A single rail is wanted to form the top and sides of an armchair's back and run forward into both arms, 6,000 a year for indoor use. Measured from the middle of the crown (outward, forward, down, in millimetres), each side receives 12 mm spindles ending at (42, 2, 4), (121, 15, 33), (181, 40, 85) and (232, 79, 170), which rise 13 to 15° rearward and 2, 5, 7 and 9° outward, and a 13 mm spindle ending at (276, 287, 398), rising 23° outward and 11° forward. A separate hand piece continues each arm, level and pointing forward, from about (272, 320, 401); a person leaning back pushes the crown rearward with 450 N.

The grain has to follow the curve, because the 450 N bends the rail all the way to the arms. Sawn segments would have short grain at the elbows, so I steam a straight oak strip about 1,380 mm long and bend it on a strap round a form.

The section is 28 × 28 mm throughout, with edges rounded 3 mm. The arcs meet tangentially: 220 mm at the crown, 370 mm at the shoulders and 145 mm at the elbows. The tightest is 5.2 times the depth. The hoop leans 25°, which leaves the elbows only 65° to turn.

After drying, each arm's end gets three 4.1 mm slots, 20 mm long, for a glued finger joint with its hand. The spindle sockets are blind, so the outer face stays whole; each is 1 mm deeper than its spindle for surplus glue. The arm sockets enter on a slant, which thins the wall beside their mouths to under 3 mm.

The model, in CadQuery:

```python
"""Bow, from the middle of the crown: x across, y up the hoop, z forward and square to it. In the chair, y leans back 25° from upright."""

from math import cos, radians, sin, sqrt
import cadquery as cq

EASE = 3  # radius on the edges
GLUE_ROOM = 1
SEAT_H = 450
SEAT_CANT = 3  # lower at the back
SEAT_BACK, BACK_R = 264, 330
BOW_W, BOW_T = 28, 28
CROWN_Y, CROWN_Z = 367, 1026
RECLINE = 25
HOOP, HOOP_STRAIGHT = [(220, 50), (370, 35)], 67
ELBOW_R, ELBOW_TURN, ARM_L = 145, 90 - RECLINE, 167
HAND_W = 43
FINGER_X, FINGER_L, FINGER_SLOT = 20, 20, 4.1  # the hands are finger-jointed to the bow, so that it is bent at its own width
BOW_SLOTS = (8, 0, -8)
SPINDLE_D, SPINDLE_PITCH, SPINDLE_INSET = 12, 51, 33
SPINDLE_TIPS = [42, 121, 181, 232]  # x on the bow's centre line
SHORT_D, SHORT_FOOT, SHORT_FROM_HAND = 13, (198, 116), 160
SHORT_OUT = 3
SHORT_PAST = 3
REACH = 80  # a socket is cut this far from its bottom


def point(place, x=0, y=0, z=0):
    return cq.Vector(*(place * cq.Location((x, y, z))).toTuple()[0])


SEAT = cq.Location((0, 0, SEAT_H), (1, 0, 0), -SEAT_CANT)
BOW = cq.Location((0, CROWN_Y, CROWN_Z), (1, 0, 0), 90 - RECLINE)

# Tangent arcs and a straight, one after the other, setting out along x
hoop_line = cq.Workplane("XY")
hoop_arcs = []  # x of the end, centre and radius of each arc
x, y, heading = 0, 0, 0
for radius, turn in HOOP:
    cx = x - radius * sin(radians(heading))
    cy = y - radius * cos(radians(heading))
    middle, heading = radians(heading + turn / 2), heading + turn
    x = cx + radius * sin(radians(heading))
    y = cy + radius * cos(radians(heading))
    hoop_line = hoop_line.threePointArc(
        (cx + radius * sin(middle), cy + radius * cos(middle)), (x, y)
    )
    hoop_arcs.append((x, cx, cy, radius))
along = cq.Vector(cos(radians(heading)), -sin(radians(heading)), 0)
hoop_end = cq.Vector(x, y, 0) + along * HOOP_STRAIGHT
hoop_line = hoop_line.lineTo(hoop_end.x, hoop_end.y)

ELBOW = cq.Location(cq.Plane(hoop_end, along, (0, 0, 1)))
ARM = (
    ELBOW
    * cq.Location((0, 0, ELBOW_R))
    * cq.Location((0, 0, 0), (0, 1, 0), -ELBOW_TURN)
    * cq.Location((0, 0, -ELBOW_R))
)


def socket(foot, tip, d, past=0):
    """The socket in the bow for a spindle, from its foot on the seat to its tip in the bow."""
    start = point(BOW.inverse * SEAT, *foot)
    way = (tip - start).normalized()
    length = round((tip - start).Length) + past
    bottom = start + way * (length + GLUE_ROOM)
    return cq.Workplane(cq.Plane(origin=bottom, normal=way * -1)).circle(d / 2).extrude(REACH)


def spindle_socket(n):
    radius = BACK_R - SPINDLE_INSET
    angle = (n + 0.5) * SPINDLE_PITCH / radius
    foot = (radius * sin(angle), SEAT_BACK - BACK_R + radius * cos(angle))
    tip_x = SPINDLE_TIPS[n]
    _, cx, cy, r = next(arc for arc in hoop_arcs if tip_x <= arc[0])
    tip = cq.Vector(tip_x, cy + sqrt(r**2 - (tip_x - cx) ** 2), 0)
    return socket(foot, tip, SPINDLE_D)


section = cq.Sketch().rect(BOW_W, BOW_T).vertices().fillet(EASE)

# The slots between the fingers of the joint
finger_slots = (
    cq.Workplane("XY")
    .pushPoints([(FINGER_X + FINGER_L / 2, 0, z) for z in BOW_SLOTS])
    .box(FINGER_L, HAND_W, FINGER_SLOT)
)
arm = (
    cq.Workplane("YZ")
    .placeSketch(section)
    .extrude(FINGER_X + FINGER_L)
    .cut(finger_slots)
)
elbow = (
    cq.Workplane("YZ")
    .placeSketch(section)
    .revolve(ELBOW_TURN, (0, ELBOW_R), (-1, ELBOW_R))
)

bow = (
    cq.Workplane("YZ")
    .placeSketch(section)
    .sweep(hoop_line)
    .union(cq.Workplane(obj=elbow.val().moved(ELBOW)))
    .union(cq.Workplane(obj=arm.val().moved(ARM)))
)

short_tip = point(ARM, ARM_L - SHORT_FROM_HAND, SHORT_OUT)
bow = bow.cut(socket(SHORT_FOOT, short_tip, SHORT_D, SHORT_PAST))
for n in range(len(SPINDLE_TIPS)):
    bow = bow.cut(spindle_socket(n))

result = bow.mirror("YZ", union=True)
```
